Job: turn a leaf chain through 180° in a telescopic lift, where the chains pass the motion from one frame to the next.

Take the chain's middle plane as datum. The chain is an LL0822, 8.5 mm wide over its pins and 10.9 mm thick, measured across the depth of its plates, and the centre lines of its two runs must be 78 mm apart. The wheel turns on a sealed double-row bearing, 20 x 47 x 20.6 mm, centred on that plane; its inner ring is held on a fixed axle. The nearest fixed face is 15.3 mm from the plane, and may be on either side.

In normal lifting the load is about 1.9 kN. If the motor delivers its full peak, each run pulls 6.35 kN, so the wheel takes 12.7 kN. It turns at under 30 rev/min, indoors, in some dust. Four go into each machine: 240 a year.

A leaf chain has no rollers to engage teeth, so this is a plain grooved wheel, and every surface can be turned. C45 stands up to the edges of the chain plates better than aluminium would.

Half the chain's thickness inside the 78 mm centre line puts the groove's floor at 67.1 mm diameter. A floor of 70 mm would suit a chain only 8 thick: with this one the two runs would hang 80.9 mm apart, 2.9 too far. The groove is 9 wide, 0.25 clear on each side of the chain, and its flanges rise to 86 mm. That is 1.5 short of the chain's back but 4 beyond the middle of its pins, so the chain cannot climb out.

The wheel is 24 wide. That covers the bearing and leaves 3.3 mm to the nearest fixed face. The bearing is pressed into a 46.98 mm seat from one side, against a shoulder 1.7 thick at the other, which centres it on the chain. Between seat and groove there are 10 mm of steel for the 12.7 kN peak.

The part in FreeCAD (millimetres):

```python
"""Sheave. Drawn about the chain's plane; the seat takes a 3204 bearing."""

import FreeCAD as App
import Part
from FreeCAD import Vector

PRESS = 0.02
LEAD_IN = 0.5
B3204_D, B3204_W = 47, 20.6
SHEAVE_D = 78
SHEAVE_W = 24
CHAIN_T, FLANGE_RISE = 10.9, 4  # the chain across the depth of its plates; the flanges' rise over its centre line


def turned(points):
    """Revolves an outline of (radius, z) corners about Z."""
    corners = [Vector(r, 0, z) for r, z in points]
    face = Part.Face(Part.makePolygon(corners + corners[:1]))
    return face.revolve(Vector(0, 0, 0), Vector(0, 0, 1), 360)


root, rim, half, seat = (SHEAVE_D - CHAIN_T) / 2, SHEAVE_D / 2 + FLANGE_RISE, SHEAVE_W / 2, (B3204_D - PRESS) / 2
sheave = turned([
    (seat, -half + LEAD_IN), (seat + LEAD_IN, -half),
    (rim - LEAD_IN, -half), (rim, -half + LEAD_IN),
    (rim, -4.5), (root, -4.5), (root, 4.5), (rim, 4.5),
    (rim, half - LEAD_IN), (rim - LEAD_IN, half),
    (seat - 2, half), (seat - 2, B3204_W / 2), (seat, B3204_W / 2),
])

result = sheave
Part.show(result)
```
